One piece in a walking toy carries cells and drive. Datum: crankshaft axis on the middle plane; x forward, z up.

- Two AA cells, up to 14.5 by 50.5, loaded from below, axes at y ±7.3, z -3.6. Rear contacts 9 wide, front contact 23.6 wide, all 0.5 thick with 3 mm tags; one 3.9 mm spring per cell. A ribbon 8 wide, at x -41, draws the cells out.
- Sound board 26 by 24, underside z 10.4, screw at x -53.5, locating hole 2.1 at x -66.5.
- Gearbox bridge, underside z 13.1, one screw at x -39.6 with a 3.9 locating bore. Gearbox round: radius 11 about the datum.
- Links, 6 by 1.5, inner faces y ±15.9, need guiding at x -39.6, where they cover z 3.8 to 12.4.
- Shell pockets 9.2 by 1.6, z -7 upward, at x -58 and -30, ending y ±17.8 and ±19.2.
- Door screw M2.5 at x -7.6, kept in the door by a washer 4.4 by 0.3; door face z -16.1; pull 90 N.
- Shelf in the shell's belly, 2 wide at x -7.6, top z -16.1, outward from y ±4.5.
- 300,000 a year.

So many neighbours in one piece call for a moulding, and ABS shrinks little enough to keep their places. It is a box open below, with side walls of 1.0 mm, a roof of 1.1 mm and a bay 55.7 long and 29.3 wide. Two largest cells take 29.0.

Ramps on the end walls lead the cells past the contacts' feet. The contacts slide up into slots 0.7 deep, and their tags pass through the roof. Posts on the roof carry the board and the bridge.

Beside the box, a lip and a floor at each side form a saddle for the link; fins on the roof guard its inner face. Four tenons, 9 by 1.4, enter the shell's pockets.

The door's nut drops from above into a hexagon pocket in a lug at the front, and the gearbox closes it in. Gussets tie the lug to the front wall, and two wings pass a pull on the door to the belly.

The part in CadQuery (millimetres):

```python
"""Battery holder. The holder for the cells, which also carries the gearbox, the board and the door's nut.

The crankshaft's axis, the brief's datum, lies at z 46 here; x and y are the same.
"""

import math
import cadquery as cq

RIB = 1.1
DRAFT = 0.6
PLAY = 0.2
SNUG = 0.1
SHAFT = (0, 46)
LINK_Y = 15.9
LINK_T = 1.5
MODULE = 0.5
SHIFT = 0.35
OUTPUT_TEETH = 36
CASE_WALL = 1.2
SPIGOT = 3.8
BRIDGE_X = -39.6
BRIDGE_Z = 59.1
BRIDGE_W = 6
PILOT = 1.8
BOSS_D = 5
CELL_Y = 7.3
CELL_Z = 42.4
BAY_X, BAY_L, BAY_W, BAY_TOP, HOLDER_Z, HOLDER_WALL = -40.25, 55.7, 29.3, 49.7, 39, 1.1
BAY_REAR, BAY_FRONT, ROOF = BAY_X - BAY_L / 2, BAY_X + BAY_L / 2, BAY_TOP + HOLDER_WALL
BESIDE_Y = BAY_W / 2 + HOLDER_WALL + SNUG  # the shell's ribs end here, beside the holder
TENONS, TENON_L, TENON_T = [(-58, 17.6), (-30, 19)], 9, 1.4  # x, and y of the tip
LINK_FINS, SADDLE_Z = (-52, BRIDGE_X), 49.4  # each link lies in a saddle under the bridge: its floor
SKIRT_Z, SKIRT_W = 36.8, 26  # the end walls reach down to here, as ramps that lead the cells past the contacts' feet
RIBBON_X = -41
RIBBON_W = 8
PLATE_T = 0.5
PLATE_W = 9
TAG_W = 3
DOOR_SCREW_X = -7.6
DOOR_STOP = 29.9
DOOR_LUG_W, DOOR_LUG_TOP, WING_Y = 8, 35.2, 7.6  # the holder's lug for the door screw; its wings stand on the belly
CAPTIVE_D = 2.5
RETAINER_D, RETAINER_T = 4.4, 0.3
NUT_Z, NUT_FLATS, NUT_T = 33.7, 5, 2  # ISO 4032 M2.5
BOARD = (-56.5, 0, 56.4)
BOARD_T = 1
BOARD_SCREW = (3, 0)
BOARD_PIN = (-10, 0)


def level(z, x=0, y=0):
    """A horizontal workplane at height z, with its origin at (x, y)."""
    return cq.Workplane("XY", origin=(x, y, z))


def contact_slots():
    """Each contact plate: the x of its back, the way that it faces, its middle and its width."""
    return [(BAY_REAR, 1, CELL_Y, PLATE_W), (BAY_REAR, 1, -CELL_Y, PLATE_W), (BAY_FRONT, -1, 0, PLATE_W + 2 * CELL_Y)]


def bay():
    """The room for two AA cells, with a ramp at each end and the slots for their contacts"""
    depth, slot, lip = BAY_TOP - HOLDER_Z, PLATE_T + PLAY, PLATE_T + PLAY + 1.2
    height = BAY_TOP - SKIRT_Z
    flare = 2 * height * math.tan(math.radians(DRAFT))  # the slots are wider at the foot
    inner = BAY_L - 2 * lip + 0.2
    ramps = (
        level(SKIRT_Z, BAY_X)
        .rect(BAY_L + 0.4, BAY_W + 0.2)
        .workplane(offset=HOLDER_Z - SKIRT_Z)
        .rect(inner, BAY_W + 0.2)
        .loft(ruled=True)
    )
    room = level(HOLDER_Z, BAY_X).rect(inner, BAY_W + 0.2).extrude(depth, taper=0.5)

    slots, feet, tags = level(SKIRT_Z), level(SKIRT_Z), level(BAY_TOP)
    for x, way, y, width in contact_slots():
        slots = slots.moveTo(x + way * slot / 2, y).rect(slot + flare, width + PLAY + flare)
        feet = feet.moveTo(x + way * (lip + 0.5) / 2, y).rect(lip, width - 1.8)
        tags = tags.moveTo(x + way * 0.4, y).rect(0.8, TAG_W + 0.4)

    # a rib parts the cells, with a gap for the ribbon
    rib, reach, gap = level(BAY_TOP), (BAY_L - 8) / 2, (RIBBON_W + 1) / 2
    for x0, x1 in ((BAY_X - reach, RIBBON_X - gap), (RIBBON_X + gap, BAY_X + reach)):
        rib = rib.moveTo((x0 + x1) / 2, 0).rect(x1 - x0, RIB)

    return (
        ramps.union(room)
        .union(slots.extrude(height, taper=DRAFT))
        .union(feet.extrude(height, taper=DRAFT))
        .cut(rib.extrude(-3.2, taper=1))
        .union(tags.extrude(HOLDER_WALL))  # the tags pass the roof
    )


def under_saddle():
    """The wedge under a saddle, which keeps it clear of the belly."""
    return (
        cq.Workplane("YZ", origin=(BRIDGE_X, 0, 0))
        .polyline([(BESIDE_Y + y, HOLDER_Z + z) for y, z in ((0, 0), (4, 0), (4, 4))])
        .close()
        .extrude(BRIDGE_W / 2, both=True)
    )


def saddles():
    """On each side of the holder, a lip outside the link and the web that ties it to the wall and is the link's floor"""
    lip = (
        level(HOLDER_Z, BRIDGE_X, LINK_Y + LINK_T + SNUG + 0.7)
        .rect(BRIDGE_W - 1, 1.4)
        .extrude(BRIDGE_Z - HOLDER_Z, taper=0.5)
    )
    web = (
        level(HOLDER_Z, BRIDGE_X, LINK_Y + LINK_T / 2)
        .rect(RIB + 0.1, 2 * LINK_T)
        .extrude(SADDLE_Z - HOLDER_Z, taper=0.5)
    )
    return lip.union(web).cut(under_saddle()).mirror("XZ", union=True)


def door_lug():
    """The lug for the door screw's nut. Two gussets tie it to the front wall and cradle the gear case; two wings pass a pull on the door to the belly"""
    back, half = BAY_FRONT + PLAY, DOOR_LUG_W / 2
    tip, drop = DOOR_SCREW_X + 0.2, DOOR_STOP - DOOR_LUG_TOP
    gussets = (
        level(DOOR_LUG_TOP)
        .polyline([
            (back, -half), (tip, -half), (tip, 1 - half), (back + 1.4, 1 - half),
            (back + 1.4, half - 1), (tip, half - 1), (tip, half), (back, half),
        ])
        .close()
        .extrude(CELL_Z - DOOR_LUG_TOP - 1, taper=0.5)
    )
    nose = level(DOOR_LUG_TOP, DOOR_SCREW_X).circle(half - 0.1).extrude(drop, taper=DRAFT)
    wings = (
        level(DOOR_LUG_TOP, DOOR_SCREW_X)
        .rect(RIB + 0.2, 2 * WING_Y)
        .extrude(drop, taper=DRAFT)
        .faces("<Z")
        .edges("<Y or >Y")
        .chamfer(0.5)
    )
    body = (
        level(DOOR_LUG_TOP, (back + DOOR_SCREW_X) / 2 + 0.2)
        .rect(DOOR_SCREW_X - back + 0.4, DOOR_LUG_W)
        .extrude(drop, taper=DRAFT)
    )
    gear_case = (
        cq.Workplane("XZ", origin=(SHAFT[0], 0, SHAFT[1]))
        .circle(tip_radius(OUTPUT_TEETH) + CASE_WALL + 0.7)
        .extrude(half + 1, both=True)
    )
    # the nut's pocket widens toward its mouth, and has flats at the front and the back
    mouth = NUT_FLATS + SNUG + 2 * NUT_T * math.tan(math.radians(DRAFT))
    nut = (
        level(NUT_Z + NUT_T, DOOR_SCREW_X)
        .polygon(6, mouth / math.cos(math.radians(30)))
        .extrude(-NUT_T, taper=DRAFT)
        .rotate((DOOR_SCREW_X, 0, 0), (DOOR_SCREW_X, 0, 1), 30)
    )
    screw_at = (DOOR_SCREW_X, 0, DOOR_STOP)
    return (
        body.union(nose)
        .union(wings)
        .union(gussets)
        .cut(gear_case)
        .cut(nut)
        # a recess for the washer, and a funnel that leads the screw to the nut
        .faces("<Z")
        .workplane(origin=screw_at)
        .cboreHole(CAPTIVE_D + PLAY, RETAINER_D + 2 * PLAY, RETAINER_T + PLAY, NUT_Z - DOOR_STOP)
        .faces("<Z")
        .workplane(origin=screw_at)
        .cskHole(CAPTIVE_D + PLAY, RETAINER_D - 2 * SNUG, 26, NUT_Z - DOOR_STOP)
    )


def tip_radius(teeth):
    return MODULE * (teeth / 2 + 1 - SHIFT)


def rounded(length, width, radius):
    """A rectangle with round corners."""
    return cq.Sketch().rect(length, width).vertices().fillet(radius)


def cone(r0, r1, height, at):
    """An upright cone that stands on the point."""
    return cq.Workplane(obj=cq.Solid.makeCone(r0, r1, height, cq.Vector(*at), cq.Vector(0, 0, 1)))


width = BAY_W + 2 * HOLDER_WALL
screw, dowel = [(BOARD[0] + x, y) for x, y in (BOARD_SCREW, BOARD_PIN)]
length = BAY_L + 2 * HOLDER_WALL + 0.1

part = level(HOLDER_Z, BAY_X).placeSketch(rounded(length, width, 1.5)).extrude(ROOF - HOLDER_Z, taper=0.5)

# skirts
part = part.union(level(HOLDER_Z, BAY_X).rect(length, SKIRT_W).extrude(SKIRT_Z - HOLDER_Z, taper=0.5))

# tenons for the shell's pockets
for x, y in TENONS:
    part = part.union(level(HOLDER_Z, x).placeSketch(rounded(TENON_L, 2 * y, 0.8)).extrude(TENON_T, taper=1))

# fins keep the links on their pins, and from buckling
part = part.union(
    level(ROOF)
    .pushPoints([(x, way * (width / 2 - 0.85)) for x in LINK_FINS for way in (1, -1)])
    .rect(BRIDGE_W, 1.3)
    .extrude(BRIDGE_Z - ROOF, taper=0.8)
)

# posts for the board
for at, radius in ((screw, BOSS_D / 2), (dowel, 1.8)):
    part = part.union(level(ROOF, *at).circle(radius).extrude(BOARD[2] - ROOF, taper=1))
part = part.union(cone(1, 0.8, 2 * BOARD_T, (*dowel, BOARD[2])))

# the post for the gearbox's bridge, and its spigot
part = part.union(cone(BOSS_D / 2 + 0.1, BOSS_D / 2, BRIDGE_Z - ROOF, (BRIDGE_X, 0, ROOF)))
part = part.union(cone(SPIGOT / 2, SPIGOT / 2 - 0.15, 0.9, (BRIDGE_X, 0, BRIDGE_Z)))

part = part.union(saddles()).union(door_lug()).cut(bay())

for at, top in ((screw, BOARD[2]), ((BRIDGE_X, 0), BRIDGE_Z + 0.9)):
    part = part.cut(level(top, *at).circle(PILOT / 2 + 0.03).extrude(ROOF - top, taper=DRAFT))

result = part
```
